This part lets a player's finger and thumb tighten a mandolin string, and keeps the string from turning the key back. Eight go in each instrument: 8,000 a year.

It turns with a steel key shaft and drives a brass gear wheel: 18 teeth, module 0.5, 20° pressure angle, pitch diameter 9 mm. The shaft's axis crosses 7.5 mm from the wheel's. Seen from the button end, an anticlockwise turn must push the near teeth toward the button.

Two supports on a zinc plate stand 8.1 mm apart at their feet, with the part between them; their cast faces lean away from it by 1° each; the plate's face is 3.8 mm from the shaft's axis. The shaft is slid in through the supports afterwards. Its seat is 2.95 mm across, with 4 mm of knurl at the button end, 3.03 over the crests.

At 110 N of string pull the wheel pushes along the shaft with 69 N, away from the button. Greased, open to the air, handled by sweaty fingers.

A single-start worm of module 0.5 moves the wheel one tooth a turn. The centres leave it a pitch diameter of 2 × (7.5 − 4.5) = 6 mm, so the lead angle is atan(0.5 / 6) = 4.8°. That is below the friction angle expected of greased, nickel-plated teeth, so the string should not drive it back. The direction of turning asks for a left-hand thread.

The outside is 7 mm, which clears the plate by 0.3. The root is 4.75 mm and the bore 3.0, leaving a wall of 0.88 mm. The bore slips over the shaft's plain seat, and only the knurl's crests bite, so the shaft can be pressed in with the worm already between its supports.

At 7.9 mm long it has a little over 0.2 mm of end play. Its end face is the thrust bearing. The leaning support first touches it only at the edge nearest the plate, and the zinc must wear in by about 4.75 × tan 1° = 0.08 mm before the whole ring between bore and root bears; 69 N on that ring is then about 6.5 MPa. Chamfers of 0.9 mm let the thread run out cleanly at both ends.

It is turned from free-cutting steel bar and nickel-plated against sweat.

The part in FreeCAD (millimetres):

```python
"""Worm, along Z. Left-handed: a key turned anticlockwise, seen from its button, pushes the wheel's near teeth toward the button."""

from math import pi, radians, tan
import FreeCAD as App
import Part
from FreeCAD import Vector

MODULE = 0.5
PRESSURE = 20
WORM_PITCH_D = 6
WORM_L = 7.9
WORM_BORE = 3
WORM_CHAMFER = 0.9
LEAD = pi * MODULE

outer, root, slope = WORM_PITCH_D / 2 + MODULE, WORM_PITCH_D / 2 - 1.25 * MODULE, tan(radians(PRESSURE))
gap = lambda r: LEAD / 4 + (r - WORM_PITCH_D / 2) * slope

helix = Part.makeHelix(LEAD, LEAD, WORM_PITCH_D / 2, 0, True)
profile = Part.makePolygon([
    Vector(root, 0, -gap(root)),
    Vector(outer + 0.1, 0, -gap(outer + 0.1)),
    Vector(outer + 0.1, 0, gap(outer + 0.1)),
    Vector(root, 0, gap(root)),
    Vector(root, 0, -gap(root)),
])
turn = Part.Wire(helix.Edges).makePipeShell([profile], True, True)

worm = Part.makeCylinder(outer, WORM_L, Vector(0, 0, -WORM_L / 2)).rotated(Vector(0, 0, 0), Vector(0, 0, 1), 45)
worm = worm.makeChamfer(WORM_CHAMFER, [e for e in worm.Edges if isinstance(e.Curve, Part.Circle)])
for k in range(-4, 3):
    worm = worm.cut(turn.translated(Vector(0, 0, (k + 0.5) * LEAD)))

result = worm.cut(Part.makeCylinder(WORM_BORE / 2, 2 * WORM_L, Vector(0, 0, -WORM_L)))
Part.show(result)
```
